- Carries one wheel of an 86 kg robot and brings the gearhead's torque to the wheel hub.
- Datum: the chassis wall's outer face; outward is positive.
- Gearhead: hollow shaft, 20 mm bore with a 6 mm keyway, from -52 to -8.
- Two 6204 bearings (20 mm bore) at 0 to 14 and 34 to 48, with a loose spacer between them.
- Shaft seal for a 28 mm running surface, at 52.5 to 59.5, pushed on from outside.
- Wheel hub: 20 mm bore with a 6 mm keyway, from 62 to 94, held by an end washer and an M8 screw.
- Wheel load acts at 84: up to 1460 N when a person stands on the bumper's end; 211 N in driving, with 148 N sideways at the tread, 150 mm from the axis, when the robot turns on the spot. Torque is 27 N m, 54 at peak, in both directions.
- Wet floor, fertiliser.
- 200 a year.

One collar, 28 mm across and 14 mm long, does three jobs: the outer bearing stops against it, the hub stops against its other side, and the seal runs on it. Its outer end tapers at 20° from 25.3 mm, so the seal's lip slides on unharmed. A circlip groove at 0 holds the inner bearing.

C45 bar is turned, with bearing seats and collar in one set-up so that they run true to each other. The collar's running surface is plunge-ground to Ra 0.2 to 0.8 µm, because the fine thread that turning leaves would carry water under the seal's lip in one direction of travel. Then two keyways for 6 × 6 × 25 keys are milled, 3.5 mm deep.

Bending at the outer bearing is at most 1460 × 43 / 785 = 80 MPa, with a person on the bumper. Torsion is worst under the hub's key: taken as a 16.5 mm shaft with an 8 mm hole, 54 N m gives 65 MPa of shear, well within C45. The shaft ends at 93.5, which is 0.5 mm short of the hub, so the end washer clamps the hub and not the shaft. Zinc plating, 8 µm thick, keeps rust off the two 20 mm ends, which are turned 0.02 mm smaller to make room for it. Bearing seats and collar are masked and stay bare: plating would add 0.016 mm to the seats' diameter, more than their whole k6 tolerance of 0.013 mm, and the seal's lip would rub it off the collar. Grease packed outside the lip, and renewed at each service, keeps rust off the bare collar.

The part in FreeCAD (millimetres):

```python
"""Axle."""

import FreeCAD as App
import Part
from FreeCAD import Vector

Z = Vector(0, 0, 1)
PITCH = {2.5: 0.45, 3: 0.5, 4: 0.7, 5: 0.8, 6: 1, 8: 1.25}  # ISO metric coarse
CORE = {2.5: 2.05, 3: 2.5, 4: 3.3, 5: 4.2, 6: 5, 8: 6.8}
SHAFT_PRESS = 0.01
TRACK = 482
TUB_W = 314
WHEEL_MID = (TRACK - TUB_W) / 2
HUB_END = 10
AXLE_D, COLLAR_D, COLLAR_L, AXLE_IN = 20, 28, 14, 48
SEAL_LEAD_D, SEAL_LEAD_L = 25.3, 3.7  # a 20 degree lead-in for the seal's lip, to DIN 3760
WHEEL_BEARING = (20, 47, 14, 28.6)  # 6204: bore, outside, width, over the inner ring
SPACER_L = 20
BEARINGS_L = 2 * WHEEL_BEARING[2] + SPACER_L
HUB_START = BEARINGS_L + COLLAR_L
HUB_STOP = WHEEL_MID + HUB_END
AXLE_OUT = HUB_STOP - 0.5
AXLE_TAP = 18
SHAFT_GROOVE = (19, 1.3)
KEY_W = 6
KEY_L = 25
KEY_SINK = 3.5
KEYS_AT = (-28, (HUB_START + HUB_STOP) / 2)


def tapped(shape, point, way, m, depth):
    """Blind threads; the core hole goes two pitches further."""
    shape = shape.cut(Part.makeCylinder(m / 2, depth, point, way))
    return shape.cut(Part.makeCylinder(CORE[m] / 2, depth + 2 * PITCH[m], point, way))


def half_section(profile):
    """The section of a turned piece, from (diameter, z) corners."""
    points = [Vector(d / 2, 0, z) for d, z in profile]
    return Part.Face(Part.makePolygon(points + points[:1]))


def keyway(y, z):
    """A round-ended slot along the shaft, from its floor at y outwards."""
    r, h = KEY_W / 2, (KEY_L - KEY_W) / 2
    a, b = Vector(r, y, z - h), Vector(r, y, z + h)
    c, e = Vector(-r, y, z + h), Vector(-r, y, z - h)
    outline = Part.Wire([
        Part.LineSegment(a, b).toShape(),
        Part.Arc(b, Vector(0, y, z + h + r), c).toShape(),
        Part.LineSegment(c, e).toShape(),
        Part.Arc(e, Vector(0, y, z - h - r), a).toShape(),
    ])
    return Part.Face(outline).extrude(Vector(0, KEY_W, 0))


d, tight, (groove, width) = AXLE_D, AXLE_D + SHAFT_PRESS, SHAFT_GROOVE
axle = half_section([
    (0, -AXLE_IN), (d - 2, -AXLE_IN), (d, 1 - AXLE_IN), (d, -width), (groove, -width), (groove, 0), (tight, 0), (tight, BEARINGS_L),
    (COLLAR_D, BEARINGS_L), (COLLAR_D, HUB_START - SEAL_LEAD_L), (SEAL_LEAD_D, HUB_START), (d, HUB_START), (d, AXLE_OUT - 1), (d - 2, AXLE_OUT), (0, AXLE_OUT),
]).revolve(Vector(0, 0, 0), Z, 360)
for z in KEYS_AT:
    axle = axle.cut(keyway(d / 2 - KEY_SINK, z))
axle = tapped(axle, Vector(0, 0, AXLE_OUT), -Z, 8, AXLE_TAP)

result = axle
Part.show(result)
```
